- Holds the rear bearing of a small servo motor inside the motor's end band. Datum: the band's inner web; depths go down from it, toward the rotor.
- Band: 58 mm bore below the web. Four M4 screws come in radially at 45° and every 90° on, at depth 4, and reach a radius of 21.5.
- Bearing 6001: 28 mm outside, 8 wide, at depth 2 to 10. Its outer ring needs 0.4 mm of end float toward the web.
- The 12 mm shaft ends level with the web's face.
- An encoder cable in a 5 mm sleeve passes 25 mm from the axis, midway between two screws.
- 3,000 rpm; light radial load only.
- Dry. 400 a year.

What matters is that the bearing runs true to the band, so the rim and the bearing seat are turned in one chucking. The rim is 57.96 mm, 0.04 mm under the band's bore. Aluminium from bar is enough for so light a load.

The plate is 11 mm thick. The 28 mm seat is open below and 9.4 mm deep; with the bearing at its place, that leaves the 0.4 mm of float. Above it a lip 1.6 mm thick, with a 23 mm hole, overlaps the outer ring and clears the inner one.

The screws need thread in the rim: four radial M4 holes, 9 mm deep, give them 7.5 mm of grip. The drilled ends stop about 3 mm short of the bearing seat.

The cable's hole is 4.8 mm, so the sleeve is held by its own squeeze. It leaves 1.6 mm to the rim. All holes are drilled in a jig after turning.

CAD program (FreeCAD, mm):

```python
"""Bearing plate. z = 0 is its lower face, toward the rotor; z runs up to the band's web at z = 11, so a depth in the brief is 11 - z."""

import FreeCAD as App
import Part
from FreeCAD import Vector
from math import cos, radians, sin, tan


def polar(radius, angle):
    return radius * cos(radians(angle)), radius * sin(radians(angle))


PITCH = {3: 0.5, 4: 0.7, 5: 0.8, 6: 1, 8: 1.25, 10: 1.5, 12: 1.75, 14: 2}
TAP_DRILL = {3: 2.5, 4: 3.3, 5: 4.2, 6: 5, 8: 6.8, 10: 8.5, 12: 10.2, 14: 12}
B6001 = (12, 28, 8)
SLIP = 0.04
LEAD = 0.5
FLOAT = 0.4
WHEEL_D = 230
AXLE_Z = WHEEL_D / 2
HEAD_TOP = 154
LID_Z = AXLE_Z + HEAD_TOP
LID_T = 9.5
RING_W = 14.5
RING_Z = LID_Z + LID_T
SLEW_Z = RING_Z + RING_W
SLEW_H = 28
GUARD_T = 1
CARRIER_Z = SLEW_Z + SLEW_H + GUARD_T
EAR_T = 14
GEARHEAD_Z = CARRIER_Z + EAR_T
GEARHEAD_H = 61
SERVO_Z = GEARHEAD_Z + GEARHEAD_H
FRONT_H = 16
TUBE_L = 95
TUBE_Z = SERVO_Z + FRONT_H
REAR_Z = TUBE_Z + TUBE_L
REAR_BORE = 58
REAR_PLATE_Z = 13.5
REAR_PLATE_T = 11
BAND_SCREW_ANGLES = (45, 135, 225, 315)
BAND_SCREW_Z = 20.5
SERVO_CABLE_AT = (0, -25)
SERVO_CABLE_WAY = 4.8
SERVO_THREAD = 10
SERVO_BEARING_Z = REAR_Z + REAR_PLATE_Z + 1


def section(profile):
    """The half section of a turned piece."""
    points = [Vector(d / 2, 0, z) for d, z in profile]
    return Part.Face(Part.makePolygon(points + points[:1]))


def turned(profile):
    return section(profile).revolve(Vector(0, 0, 0), Vector(0, 0, 1), 360)


def drill_point(d):
    return d / 2 / tan(radians(59))


def drilled_depth(size, depth):
    """How deep the full diameter of a tap drill goes under a thread of that depth."""
    return depth + 3 * PITCH[size]


def tapped(size, depth):
    """A blind tapped hole, downward from z = 0."""
    core, floor = TAP_DRILL[size], drilled_depth(size, depth)
    return turned([(0, 1), (size, 1), (size, -depth), (core, -depth), (core, -floor), (0, -floor - drill_point(core))])


def radial(angle, radius, z):
    """The placement that looks outward from a round piece."""
    outward = Vector(*polar(1, angle), 0)
    return App.Placement(Vector(*polar(radius, angle), z), App.Rotation(Vector(0, 0, 1), outward))


PLATE_SEAT = SERVO_BEARING_Z + B6001[2] + FLOAT - REAR_Z - REAR_PLATE_Z
PLATE_D = REAR_BORE - SLIP
BEARING_PLATE = [
    (B6001[1], LEAD),
    (B6001[1] + 2 * LEAD, 0),
    (PLATE_D - 2 * LEAD, 0),
    (PLATE_D, LEAD),
    (PLATE_D, REAR_PLATE_T - 1),
    (PLATE_D - 2, REAR_PLATE_T),
    (23, REAR_PLATE_T),
    (23, PLATE_SEAT),
    (B6001[1], PLATE_SEAT),
]

plate = turned(BEARING_PLATE)
cable_way = Part.makeCylinder(SERVO_CABLE_WAY / 2, REAR_PLATE_T + 2, Vector(*SERVO_CABLE_AT, -1))
plate = plate.cut(cable_way)
for angle in BAND_SCREW_ANGLES:
    screw_hole = tapped(4, SERVO_THREAD - 1)
    screw_hole.Placement = radial(angle, REAR_BORE / 2, BAND_SCREW_Z - REAR_PLATE_Z)
    plate = plate.cut(screw_hole)

result = plate
Part.show(result)
```
